When a cryopump lies on its side, its thin copper radiation shield hangs sideways from the cold head, and the shield's 1.2 mm floor needs stiffening from within. From the pump's axis, the floor is flat from 30 to 159 mm radius and is held by six M4 screws on a 74 mm circle; a cold station 56 mm across must pass through the middle, a 16 mm purge tube passes at (-116, -18), a thermocouple lead at (128, -10), and the floor has a 14 mm drain hole centred 150 mm out. The shield's wall and louver load the floor with 3.3 kg x 9.81 x 0.13 m = 4.2 N·m, the part must also hold an M3 sensor screw at (90, -10), and it works at 80 K in high vacuum, warmed to 70 °C at times; 300 a year.

The 4.2 N·m has to cross a thin floor to a small ring of screws. A flat 3 mm disc soldered to the floor makes 4.2 mm of copper together, (4.2/1.2)³ = 43 times as stiff as the floor alone.

OFHC copper shrinks with the shield, so cooling does not shear the solder, and it adds section for heat flowing in to the station. A flat blank with holes needs only laser cutting, and then one M3 thread for the sensor. In 3 mm that thread has six turns.

The disc is 280 mm across, which spreads the load far out yet stops 3 mm short of the drain hole's edge. The 60 mm centre hole passes the station with 2 mm a side. Six 4.5 mm holes share the shield's M4 screws. The purge tube has a 24 mm hole, 4 mm clear all round, so it does not touch the cold plate; the lead has one of 14 mm. It is nickel plated with the shield.

CAD program (build123d, mm):

```python
"""Shield base."""

from math import cos, radians, sin
from build123d import *

def polar(radius, angle):
    return radius * cos(radians(angle)), radius * sin(radians(angle))


def circle(radius, angles):
    return [polar(radius, a) for a in angles]


def steps(z, *lands):
    """Outline [(r, z), ...] of a round piece that starts at z; each land is (diameter, z of its end)."""
    outline = []
    for d, end in lands:
        outline += [(d / 2, z), (d / 2, end)]
        z = end
    return outline


SIX = range(0, 360, 60)
ROUGH_AT = (128, -10)
PURGE_AT = (-116, -18)
SHIELD_HOLES = circle(37, SIX)
SHIELD_R = 171
SHIELD = [(30, 0), (SHIELD_R, 0), (SHIELD_R, 228)]
SHIELD_BASE_D, SHIELD_BASE_T, JUNCTION_AT = 280, 3, (90, -10)  # a plate in the floor carries the shield when the pump lies on its side
SHIELD_PASSES = [(ROUGH_AT, 14), (PURGE_AT, 24)]
HIGH = (Align.CENTER, Align.CENTER, Align.MAX)


def turned(outside, inside=None):
    for outline, mode in ((outside, Mode.ADD), (inside, Mode.SUBTRACT)):
        if outline:
            with BuildSketch(Plane.XZ) as half:
                Polygon((0, outline[0][1]), *outline, (0, outline[-1][1]), align=None)
            revolve(half.sketch, Axis.Z, mode=mode)


def holes(face, places, d, depth):
    with Locations(face), Locations(*places):
        Cylinder(d / 2, depth, align=HIGH, mode=Mode.SUBTRACT)


def above(z):
    return Plane.XY.offset(z)


def top_rim(part):
    return part.edges().filter_by(GeomType.CIRCLE).group_by(Axis.Z)[-1].sort_by(SortBy.RADIUS)[-1]


def make_round(outside, inside=None, edge=0):
    with BuildPart() as piece:
        turned(outside, inside)
        if edge:
            chamfer(top_rim(piece), edge)
    return piece.part


def make_tube(d, wall, length):
    return make_round(steps(0, (d, length)), steps(0, (d - 2 * wall, length)))


def make_ring(inside, outside, height):
    return make_tube(outside, (outside - inside) / 2, height)


with BuildPart() as base:
    add(make_ring(2 * SHIELD[0][0], SHIELD_BASE_D, SHIELD_BASE_T))
    holes(above(SHIELD_BASE_T), SHIELD_HOLES, 4.5, SHIELD_BASE_T)
    for place, d in [*SHIELD_PASSES, (JUNCTION_AT, 3)]:
        holes(above(SHIELD_BASE_T), [place], d, SHIELD_BASE_T)

result = base.part
```
